This part carries one rotor and one landing leg of a small quadcopter; four a year are needed, set at 90° to each other. Distances run from the craft's centre. Two flat hub plates, 20 mm apart, clamp it out to 71 mm: an M4 bolt passes at 56.5 mm, and at 22 mm an M3 bolt comes from below into a tee nut, whose 4.25 mm barrel reaches 1 mm below the upper plate. M3 bolts at 180 and 200 mm hold the leg underneath, and those at 200 and 242 mm hold the motor mount on top, which reaches 246 mm. A 4.5 mm spacer, let in from above, surrounds each of these three bolts, drawn to 250 N. The motor shaft, at 221 mm, ends level with the top face. A landing pushes up with 40 N at 253 mm, and thrust with 12 N at 221 mm. Loose motor leads lie along it, and it may weigh 60 g.

The landing governs: 40 N × (253 − 71) mm = 7,280 N mm at the plate edge. A 20 mm square tube fills the gap between the plates. With a 1 mm wall its section modulus is 459 mm³, so the stress is 16 MPa, or about 21 MPa at the M4 bolt's holes if the plate's edge gives; 6063-T6 yields at about 170 MPa. The arm weighs 49 g, where a 2 mm wall would weigh 93 g.

It is sawn from stock tube and drilled in a jig. It starts at 11 mm, which leaves 1.4 mm between the corners of neighbouring arms, and ends at 250 mm, just past the mount. The hub holes are close, 4.3 mm on the tee nut and 4.1 mm on the M4, because they set the arm's direction. At the other three bolts the top wall has 4.6 mm holes for the spacers, which stand on the bottom wall and carry the clamping force past the top one. An 8 mm relief clears the shaft end.

Bolt holes and the open tip are broken by 0.3 mm to spare the leads. Two spare 4.5 mm cross holes sit at 79 and 93 mm.

The model, in OpenSCAD:

```openscad
// Arm.

$fn = 96;

TUBE = 20;
TUBE_WALL = 1;
TUBE_EDGE = 0.4;
ARM_ROOT = 11;
ARM_TIP = 250;
INNER_BOLT_R = 22;
OUTER_BOLT_R = 56.5;
LEG_BOLT_R = 180;
MOTOR_R = 221;
SPARE_HOLES_R = [79, 93];
SPARE_HOLE = 4.5;
SHAFT_RELIEF = 8;  // in the top wall, under the end of the shaft
M3_CLOSE = 3.2;
M4_CLOSE = 4.1;
CRUSH_HOLE = 4.6;
CHAMFER = 0.3;
TEE_SEAT = 4.3;
CROSS_HOLES = 42;
MOUNT_BOLTS_R = [MOTOR_R - CROSS_HOLES / 2, MOTOR_R + CROSS_HOLES / 2];
SLEEVED_R = concat([LEG_BOLT_R], MOUNT_BOLTS_R);
// [radius along the arm, top hole, bottom hole]
ARM_HOLES = concat(
    [[INNER_BOLT_R, TEE_SEAT, M3_CLOSE], [OUTER_BOLT_R, M4_CLOSE, M4_CLOSE]],
    [for (r = SLEEVED_R) [r, CRUSH_HOLE, M3_CLOSE]]
);
eps = 0.01;

module rounded_square(size, r) {
    offset(r = r) square(size - 2 * r, center = true);
}

module tube() {
    length = ARM_TIP - ARM_ROOT;
    bore = TUBE - 2 * TUBE_WALL;
    flare = CHAMFER + eps;

    difference() {
        hull() {
            linear_extrude(length - CHAMFER) rounded_square(TUBE, TUBE_EDGE);
            linear_extrude(length) rounded_square(TUBE - 2 * CHAMFER, TUBE_EDGE - CHAMFER);
        }
        translate([0, 0, -eps])
            linear_extrude(length + 2 * eps) rounded_square(bore, TUBE_EDGE);
        // the open tip, inside
        translate([0, 0, length - CHAMFER]) hull() {
            linear_extrude(eps) rounded_square(bore, TUBE_EDGE);
            translate([0, 0, flare])
                linear_extrude(eps) rounded_square(bore + 2 * flare, TUBE_EDGE + flare);
        }
    }
}

// Through one wall, down from z = 0, with a 90 degree countersink
module countersunk_hole(d) {
    sink_r = d / 2 + CHAMFER;
    translate([0, 0, -TUBE / 2]) cylinder(d = d, h = TUBE / 2 + eps);
    translate([0, 0, -sink_r]) cylinder(r1 = 0, r2 = sink_r + eps, h = sink_r + eps);
}

module wall_hole(r, turn, d) {
    rotate([turn, 0, 0]) translate([r, 0, TUBE / 2]) countersunk_hole(d);
}

difference() {
    translate([ARM_ROOT, 0, 0]) rotate([90, 0, 90]) tube();

    for (hole = ARM_HOLES) {
        wall_hole(hole[0], 0, hole[1]);
        wall_hole(hole[0], 180, hole[2]);
    }
    for (r = SPARE_HOLES_R, turn = [90, -90])
        wall_hole(r, turn, SPARE_HOLE);
    translate([MOTOR_R, 0, TUBE / 2 - 2 * TUBE_WALL])
        cylinder(d = SHAFT_RELIEF, h = 2 * TUBE_WALL + eps);
}
```
